Both ends of a ball screw need a stop held by a central M4 screw, and one part should serve both. Each cylinder takes two, so 800 are needed a year. Datum: the face that the washer bears on.

- Front end: the tip is 9.92 mm across. The washer keeps on a loose sleeve of 10 mm bore and 16.8 mm outside, and must stay inside the sleeve's diameter, as a steel rod slides over it.
- Rear end: the washer clamps a belt pulley with a 10 mm bore and a 3 mm keyway cut 1.4 mm deep. The shaft ends 1 mm short of the pulley's face.
- At the rear, a fixed cover lies 4 mm behind the datum; screw head included, nothing may touch it.
- The M4 screws are tightened to 2 N m.
- Speed up to 3,000 rpm.

The cover's 4 mm rules out a raised screw head, so the washer is 3 mm thick and countersunk, and 1 mm of air remains. The cone is 9 mm wide for an M4 head and 2.25 mm deep, which leaves 0.75 mm of straight 4.5 mm hole below it.

The 16 mm diameter settles both ends. In front it is 0.8 mm smaller than the sleeve, so the sleeve meets the rod first. At the rear it reaches 3 mm past the pulley's bore and covers the keyway.

At 2 N m the screw pulls about 2 / (0.2 x 0.004) = 2,500 N. I turn the washer from free-cutting steel bar, drilled and countersunk in the same chucking; a plain stock washer has no cone.

CAD program (build123d, mm):

```python
"""End washer."""

from build123d import *

EDGE_BREAK = 0.3
CLEARANCE = {3: 3.4, 4: 4.5, 5: 5.5}
CSK_D = {3: 6.8, 4: 9}  # countersinks for ISO 10642
WASHER_D = 16
WASHER_T = 3
END_SCREW_M = 4


def half_section(*points):
    """The sketch to revolve about z, through (diameter, z) points."""
    with BuildSketch(Plane.XZ) as section:
        with BuildLine():
            Polyline(*[(d / 2, z) for d, z in points], close=True)
        make_face()
    return section.sketch


def shaft_line(d, z0, z1, front=0.0, rear=0.0):
    """(diameter, z) points along a shaft, with a chamfer at either end."""
    return [(d - 2 * front, z0)] * bool(front) + [(d, z0 + front), (d, z1 - rear)] + [(d - 2 * rear, z1)] * bool(rear)


def bore_line(d, z0, z1, front=0.0, rear=0.0):
    """The same along a bore."""
    return [(d + 2 * front, z0)] * bool(front) + [(d, z0 + front), (d, z1 - rear)] + [(d + 2 * rear, z1)] * bool(rear)


def turned(outside, inside):
    return half_section(*outside, *inside[::-1])


WASHER_OUTSIDE = shaft_line(WASHER_D, 0, WASHER_T, rear=EDGE_BREAK)
WASHER_INSIDE = bore_line(CLEARANCE[END_SCREW_M], 0, WASHER_T, rear=(CSK_D[END_SCREW_M] - CLEARANCE[END_SCREW_M]) / 2)

with BuildPart() as washer:
    revolve(turned(WASHER_OUTSIDE, WASHER_INSIDE), Axis.Z)

result = washer.part
```
